We need the removable half of a mast clamp, 3,000 a year. It holds a small wind turbine's head and is fitted on site with hand tools.

Heights are from the rotor's axis; x points from the mast's axis into this part.

- Tube 48.3 mm, in a 2.25 mm rubber sleeve from -174 to -109, to be squeezed to 2.
- The fixed half is 72 mm across outside and ends at x = -0.5. Its top overhangs this part at -108.5, rising 1.5° outward, with a 9.5 mm radius in the corner.
- Four M5 × 25 screws come through the fixed half at 30.5 mm to each side, at -123 and -153. Their heads bear at x = -13.
- A storm thrust of 230 N acts 148 mm above the middle of the grip. That is 34 N m, or 1.1 kN between the two rows of screws.
- Rain and sun.

A half shell closes the grip and takes the four screws directly, so there are no loose nuts to hold on the mast. It is gravity die cast in A356 with its split upward, heat treated outside, tapped in a jig and painted.

The 52.3 mm bore squeezes the sleeve from 2.25 to 2 mm, 11%. The split face stands back to x = 0.5, which leaves a 1 mm gap. Without it the two halves could meet before the rubber is tight. The top keeps the same 1 mm from the fixed half, with an 8.5 mm corner inside its 9.5 mm one.

The screws reach x = 12, so 11.5 mm of thread carries each, 2.3 times the diameter, for about 570 N in a storm. At the ends of the 13 mm threads the 72 mm outside would leave only 0.35 mm of wall, so a ridge over each screw, 1.7 mm proud, brings it to 2.0 mm.

The model, in CadQuery:

```python
"""Clamp cap."""

import math
import cadquery as cq

DRAFT = 1.5
DRILL_POINT = 118
COLLAR_D = 72
COLLAR_TOP = -97
COLLAR_BOTTOM = -174
SOCKET_TOP = -109
SOCKET_D = 52.3  # 48.3 pipe in its rubber pad
CAP_GAP = 1
CAP_CORNER = 9
CLAMP_SCREW_Y = 30.5
CLAMP_SCREW_Z = (-123, -153)
CLAMP_RIDGE_R = 4.5
CLAMP_RIDGE_PROUD = 1.7
CAP_RIDGE_END = 17
CAP_THREAD = 13
CAP_TAP_DRILL = (4.2, 14.5)
SOCKET_LEAD = (1, 2)  # wide, long
COLLAR_EDGE = 1.5
CLAMP_SCREW = (5, 0.8, 25, 8.5, 5, 4)


def drilled(d, depth):
    """A blind hole from x = 0 towards +x, with the drill's point."""
    tip = depth + d / 2 / math.tan(math.radians(DRILL_POINT / 2))
    return (
        cq.Workplane("XY")
        .polyline([(0, 0), (tip, 0), (depth, d / 2), (0, d / 2)])
        .close()
        .revolve(360, (0, 0), (1, 0))
    )


def cap_side(gap):
    """What the cap takes of the collar, across its whole width; gap moves the line into the cap."""
    top = SOCKET_TOP - gap
    return (
        cq.Workplane("XZ")
        .polyline([
            (gap, COLLAR_BOTTOM - CAP_CORNER),
            (COLLAR_D, COLLAR_BOTTOM - CAP_CORNER),
            (COLLAR_D, top + COLLAR_D * math.tan(math.radians(DRAFT))),
            (gap, top),
        ])
        .close()
        .extrude(COLLAR_D, both=True)
        .edges("|Y").edges("<X").edges(">Z")
        .fillet(CAP_CORNER - gap)
    )


CLAMP_SCREWS = [(side * CLAMP_SCREW_Y, z) for side in (1, -1) for z in CLAMP_SCREW_Z]


def clamp_ridges(end):
    """Ridges over the screws, from the split to x = end."""
    ridge_x = COLLAR_D / 2 + CLAMP_RIDGE_PROUD - CLAMP_RIDGE_R
    reach = (
        cq.Workplane("XY")
        .box(end, 2 * COLLAR_D, COLLAR_TOP - COLLAR_BOTTOM, centered=(False, True, False))
        .translate((0, 0, COLLAR_BOTTOM))
    )
    return (
        cq.Workplane("XZ")
        .pushPoints([(ridge_x, z) for z in CLAMP_SCREW_Z])
        .circle(CLAMP_RIDGE_R)
        .revolve(360, (0, 0), (0, 1))
        .intersect(reach)
    )


def clamp_cap_casting():
    rise = COLLAR_D * math.tan(math.radians(DRAFT))
    bottom_draft = (
        cq.Workplane("XZ")
        .polyline([(0, COLLAR_BOTTOM), (COLLAR_D, COLLAR_BOTTOM), (COLLAR_D, COLLAR_BOTTOM + rise)])
        .close()
        .extrude(COLLAR_D, both=True)
    )
    split = (
        cq.Workplane("XZ")
        .polyline([(-1, COLLAR_BOTTOM), (CAP_GAP / 2, COLLAR_BOTTOM), (CAP_GAP / 2, COLLAR_TOP), (-1, COLLAR_TOP)])
        .close()
        .extrude(COLLAR_D, both=True)
    )
    socket = (
        cq.Workplane("YZ")
        .polyline([
            (0, COLLAR_BOTTOM),
            (SOCKET_D / 2 + SOCKET_LEAD[0], COLLAR_BOTTOM),
            (SOCKET_D / 2, COLLAR_BOTTOM + SOCKET_LEAD[1]),
            (SOCKET_D / 2, COLLAR_TOP),
            (0, COLLAR_TOP),
        ])
        .close()
        .revolve(360, (0, 0), (0, 1))
    )
    return (
        cq.Workplane("XY", origin=(0, 0, COLLAR_BOTTOM))
        .circle(COLLAR_D / 2)
        .extrude(COLLAR_TOP - COLLAR_BOTTOM)
        .rotate((0, 0, 0), (0, 0, 1), 180)
        .cut(bottom_draft)
        .intersect(cap_side(CAP_GAP / 2))
        .edges("%ELLIPSE").edges("<Z")
        .fillet(COLLAR_EDGE)
        .union(clamp_ridges(CAP_RIDGE_END))
        .cut(split)
        .cut(socket)
    )


threads = (
    cq.Workplane("YZ", origin=(CAP_GAP / 2, 0, 0))
    .pushPoints(CLAMP_SCREWS)
    .circle(CLAMP_SCREW[0] / 2)
    .extrude(CAP_THREAD)
)
cap = clamp_cap_casting().cut(threads)  # M5
for y, z in CLAMP_SCREWS:
    cap = cap.cut(drilled(*CAP_TAP_DRILL).translate((CAP_GAP / 2, y, z)))

result = cap
```
